A palletizing robot keeps its wrist level with two rods. This link turns on the elbow shaft and passes the force from one rod to the other.

Datums are the elbow axis and the arm's middle plane; all distances go to the far side, and angles count up from rearward.

- Elbow: Ø60 shaft with two taper bearings, 60 × 95 × 23 mm, at 181–204 and 212–235 mm. An 8 mm seal, Ø95, sits inboard of them, and a pressed cap closes the outside.
- Front rod's pin: 300 mm out at 140°, pointing to the arm, collar face at 185 mm.
- Rear rod's pin: 300 mm out at 30°, pointing away, collar face at 232 mm.
- Both pins have Ø45 roots, 26 mm long, and two M8 threads 28 mm apart in the root's end.

Each rod pulls or pushes with up to 6 kN. The link's weight loads the shoulder drive. One per robot, 100 a year.

Weight at the elbow costs shoulder torque, and 6 kN is modest, so the link is aluminium A356, sand cast and heat treated to T6. Iron would weigh 2.7 times as much.

Three bosses are joined by bars into an open triangle, so the rods' forces run mostly along the bars. Shallow grooves lighten each bar. The parting lies midway between the two pin faces, and everything drafts away from it.

The hub is 150 mm across and 69 mm wide. It is bored from both sides to an 8 mm rib, and the rib spaces the two bearings' outer rings. The seal and the cap share the bearings' bores.

The pin bosses are 47 mm wide, from 185 to 232 mm, so each pin's collar meets a machined face at its own level. The pins are pressed in, and two screws hold each from a recess 7 mm deep at the back.

CAD program (CadQuery, mm):

```python
"""Elbow link: x runs rearward and y up from the elbow axis; z runs from the arm's middle plane to the near side, so distances to the far side are negative."""

import math
import cadquery as cq


class Around(tuple):
    """A circle (x, y, r) that an outline wraps round."""


def polar(r, angle, about=(0, 0)):
    return (about[0] + r * math.cos(math.radians(angle)), about[1] + r * math.sin(math.radians(angle)))


LEVER = 300  # short side of both levelling parallelograms
FRONT_LEVER, REAR_LEVER = polar(LEVER, 140), polar(LEVER, 30)
DRAFT, STOCK = 1.5, 4  # sand castings: draft, and stock on machined faces
EYE_R = 50
EYE_WIDE = 44
EYE_GAP = 4
PIN_ROOT = 45
PIN_IN = 26
PIN_SCREWS, PIN_RECESS = [(-14, 0), (14, 0)], (50, 7)
TOWER_FACE = 133
LINK_NEAR = TOWER_FACE + EYE_WIDE + 2 * EYE_GAP
LINK_FAR, LINK_HUB_NEAR, LINK_HUB_FAR, LINK_RIB = 232, 172, 241, (204, 212)
P7 = 0.04
ELBOW_BEARING_SEAT = 95 - P7
ELBOW_SEAL = (70, 85)
FIXTURE_D = 6.8
LINK_FIXTURE = [(105, 59), (175, 100), (-156, 129), (-92, 76)]


def outline(z, *points):
    """An anticlockwise outline at height z through rounded corners (x, y, radius) and circles Around((x, y, r))."""
    wraps = [p[2] if isinstance(p, Around) else 0 for p in points]
    ways = []  # heading of the straight that leaves each point
    for k, point in enumerate(points):
        n = (k + 1) % len(points)
        dx, dy = points[n][0] - point[0], points[n][1] - point[1]
        ways.append(math.degrees(math.atan2(dy, dx) - math.asin((wraps[n] - wraps[k]) / math.hypot(dx, dy))))
    bends = []
    for k, (x, y, r) in enumerate(points):
        come, go = ways[k - 1], ways[k]
        turn = math.remainder(go - come, 360)
        if wraps[k]:
            bends.append([polar(r, come - 90 + turn % 360 * share, (x, y)) for share in (0, 0.5, 1)])
        else:
            half = math.radians(turn / 2)
            back = r * math.tan(abs(half))
            crown = math.copysign(r * (1 / math.cos(half) - 1), turn)
            bends.append([polar(-back, come, (x, y)), polar(crown, come + turn / 2 + 90, (x, y)), polar(back, go, (x, y))])
    sketch = cq.Workplane("XY", origin=(0, 0, z)).moveTo(*bends[-1][-1])
    for start, middle, end in bends:
        sketch = sketch.lineTo(*start).threePointArc(middle, end)
    return sketch.close()


def slot(z, a, b, wide):
    return outline(z, Around((*a, wide / 2)), Around((*b, wide / 2)))


def holes(d, z0, z1, at=((0, 0),)):
    return cq.Workplane("XY", origin=(0, 0, z0)).pushPoints(list(at)).circle(d / 2).extrude(z1 - z0)


def turned(profile, at=(0, 0)):
    """A profile of (radius, height) revolved about the z direction."""
    return cq.Workplane("XZ", origin=(*at, 0)).polyline(profile).close().revolve(360, (0, 0, 0), (0, 1, 0))


def seat(d, mouth, floor, at=(0, 0), lead=1):
    """A fitting bore with a lead-in chamfer at its mouth."""
    inward = math.copysign(lead, floor - mouth)
    return turned([(0, mouth), (d / 2 + lead, mouth), (d / 2, mouth + inward), (d / 2, floor), (0, floor)], at)


def drafted_disc(d, z0, z1, parting, at=(0, 0), draft=DRAFT):
    """A cast disc that tapers both ways from its parting."""
    slope = math.tan(math.radians(draft))
    r0, r1 = d / 2 - (parting - z0) * slope, d / 2 - (z1 - parting) * slope
    return turned([(0, z0), (r0, z0), (d / 2, parting), (r1, z1), (0, z1)], at)


def countersunk(d, mouth, end, at):
    """A clearance hole for an ISO 10642 screw, whose head is 2.24 d across."""
    clear, head, inward = 0.55 * d, 1.12 * d, math.copysign(1, end - mouth)
    return turned([(0, mouth), (head, mouth), (clear, mouth + inward * (head - clear)), (clear, end), (0, end)], at)


def pin_screws(at):
    return [(at[0] + x, at[1] + y) for x, y in PIN_SCREWS]


def pin_socket(body, at, mouth, back):
    """A rod pin's root is pressed in at the mouth, and two screws from the back hold its collar to the face."""
    floor = mouth + math.copysign(PIN_IN + 1, back - mouth)
    body = body.cut(seat(PIN_ROOT, mouth, floor, at))
    for screw in pin_screws(at):
        body = body.cut(countersunk(8, back, floor, screw))
    return body


LINK_HUB_D = 150
LINK_BOSS_D = 2 * EYE_R - 2
LINK_PARTING = -(LINK_NEAR + LINK_FAR) / 2
LINK_PINS = ((FRONT_LEVER, -LINK_NEAR, -LINK_FAR, PIN_RECESS[1] - LINK_FAR), (REAR_LEVER, -LINK_FAR, -LINK_NEAR, -PIN_RECESS[1] - LINK_NEAR))


def elbow_link_blank():
    near = -LINK_NEAR - 3
    # the near half of the plate, mirrored at the parting
    link = (
        outline(LINK_PARTING, Around((0, 0, 70)), (95, 22, 60), (215, 94, 100), Around((*REAR_LEVER, 46)), (160, 184, 200),
                (-130, 210, 200), Around((*FRONT_LEVER, 46)), (-190, 124, 100), (-88, 38, 60))
        .extrude(near - LINK_PARTING, taper=3)
        .faces(">Z").edges().fillet(5)
    )
    window = outline(LINK_PARTING, (0, 34, 60), (195, 142, 10), (-168, 174, 14))
    link = link.cut(window.extrude(near + 1 - LINK_PARTING, taper=-12))
    for start, end, wide in (((175, 163), (-145, 192), 18), ((88, 49), (192, 110), 26), ((-78, 64), (-170, 141), 26)):  # a groove along each bar
        link = link.cut(slot(near + 1, start, end, wide).extrude(-7, taper=10).faces("<Z").edges().fillet(3))
    link = link.mirror("XY", (0, 0, LINK_PARTING), union=True)

    hub_ends = (-LINK_HUB_FAR - STOCK, -LINK_HUB_NEAR + STOCK)
    link = link.union(drafted_disc(LINK_HUB_D, *hub_ends, LINK_PARTING))
    for at in (FRONT_LEVER, REAR_LEVER):
        link = link.union(drafted_disc(LINK_BOSS_D, -LINK_FAR - STOCK, -LINK_NEAR + STOCK, LINK_PARTING, at))
    return link.cut(drafted_disc(ELBOW_SEAL[1] - 2 * STOCK, *hub_ends, LINK_PARTING, draft=-5))


link = (
    elbow_link_blank()
    .cut(holes(104, -LINK_NEAR, -150, [FRONT_LEVER, REAR_LEVER]))
    .cut(holes(104, -LINK_FAR, -260, [FRONT_LEVER, REAR_LEVER]))
    .cut(holes(160, -LINK_HUB_NEAR, -150))
    .cut(holes(160, -LINK_HUB_FAR, -260))
)
for at, mouth, back, sunk in LINK_PINS:
    link = link.cut(holes(PIN_RECESS[0], back, sunk, [at]))
    link = pin_socket(link, at, mouth, sunk)
link = (
    link.cut(seat(ELBOW_BEARING_SEAT, -LINK_HUB_NEAR, -LINK_RIB[0]))
    .cut(seat(ELBOW_BEARING_SEAT, -LINK_HUB_FAR, -LINK_RIB[1]))
    .cut(holes(ELBOW_SEAL[1], -LINK_RIB[0], -LINK_RIB[1]))
    .cut(holes(FIXTURE_D, -LINK_NEAR, -LINK_FAR, LINK_FIXTURE))
)

result = link
```
